This panel closes the lower front of a toy robot that rolls into walls at 0.19 m/s and weighs 380 g. Measure x from the middle, y from the body's seam (the front is −y) and z from the floor. It fills a tapering opening in the front shell, 47.3 mm wide at z 45.3 and 33.9 mm at z 11.2, measured at y −33. Behind the opening's top a 2 mm thick bridge has its front face at y −33, with 2.9 mm holes at x ±12, z 41 for 2.6 × 8 mm screws from behind. A chest panel ends above it at z 45.4. An upright drum of 22.9 mm radius, centred on x 0, y −15, stands behind it from z 11 to 33 and must not be touched. The side pods reach y −48.5, and the panel must stay behind that. Indoor use; 100,000 a year.

The panel has to fill the opening, take knocks and leave room for the drum. I make it a tray, open to the rear, with 1.6 mm walls, injection moulded in ABS. Its rear edge lies at y −33 against the bridge, which leaves 0.15 mm at each side there, more toward the front with the draft, and 0.3 mm under the chest panel.

The front bulges to y −47.5, creases inward at z 22.7 and runs out into a bumper. It so stays 1 mm behind the pods, which meet a flat wall before it does. The front wall is 1.6 mm thick along y, which leaves 1.4 mm square to the slope just above the crease.

Two 5.5 mm bosses with 2.05 mm pilots run from the bridge to the front wall. An 8 mm screw loses 2 mm in the bridge and bites 6 mm, and no head shows in front.

The drum reaches into the tray. Only the bottom wall is in its way, so that is cut to a 23.2 mm radius, up to z 16. The mould parts at the rear edge, and its core forms this cut, so no slide is needed.

The model, in CadQuery:

```python
"""Apron."""

from math import radians, tan
import cadquery as cq

THIN_WALL = 1.6
RIB_DRAFT = 0.6
ROOT_INSET = 0.5  # ribs and bosses are rooted this far under the skin
REACH = 75  # longer than any boss
PILOT_D = 2.05
BOSS_D = 5.5
CHEST_LOWER_POST = (20, 53, -33)
APRON_OUTLINE = [(23.5, 45.3), (16.8, 11.2)]
APRON_PROFILE = [(-47, 46), (-47.2, 35), (-43, 22.7), (-43.6, 10)]  # y, z: top, belly, crease, foot of the bumper
APRON_POST = (12, 41)
SEAT_Z = 16
TURRET_Y = -15
WELL_R = 21


def slope(angle):
    return tan(radians(angle))


def pair(x, other):
    return [(x, other), (-x, other)]


def round_bosses(y, places, d, length, draft=RIB_DRAFT):
    """Bosses or cored holes, d across where they start at y; they widen by the draft."""
    cone = cq.Solid.makeCone(d / 2, d / 2 + length * slope(draft), length)
    return (
        cq.Workplane("XZ", origin=(0, y, 0))
        .pushPoints(places)
        .eachpoint(lambda loc: cone.moved(loc), useLocalCoordinates=True)
    )


def apron_skin(wall=0):
    """The lower front panel, which runs out into the bumper."""
    top, belly, crease, foot = [(y + wall, z) for y, z in APRON_PROFILE]
    back = CHEST_LOWER_POST[2] + wall / 2
    side_view = (
        cq.Workplane("YZ")
        .moveTo(*top)
        .threePointArc(belly, crease)
        .lineTo(*foot)
        .lineTo(0, foot[1])
        .lineTo(0, top[1])
        .close()
        .extrude(40, both=True)
    )
    corners = [(-x, z) for x, z in APRON_OUTLINE] + APRON_OUTLINE[::-1]
    front = cq.Workplane("XZ", origin=(0, back, 0))
    if wall:
        outline = front.polyline(corners).close().offset2D(-wall, "intersection")
    else:
        outline = front.placeSketch(
            cq.Sketch().polygon([*corners, corners[0]]).vertices().fillet(0.8)
        )
    return outline.extrude(20, taper=RIB_DRAFT).intersect(side_view)


# Cored bosses that run out to the wall
places = pair(*APRON_POST)
posts = (
    apron_skin(ROOT_INSET)
    .intersect(round_bosses(CHEST_LOWER_POST[2], places, BOSS_D, REACH / 2))
    .cut(round_bosses(CHEST_LOWER_POST[2], places, PILOT_D, REACH / 2, -0.5))
)

# Room for the drum behind the panel
well = (
    cq.Workplane("XY", origin=(0, TURRET_Y, 0))
    .circle(WELL_R + THIN_WALL + 0.6)
    .extrude(SEAT_Z)
)

result = apron_skin().cut(apron_skin(THIN_WALL)).union(posts).cut(well)
```
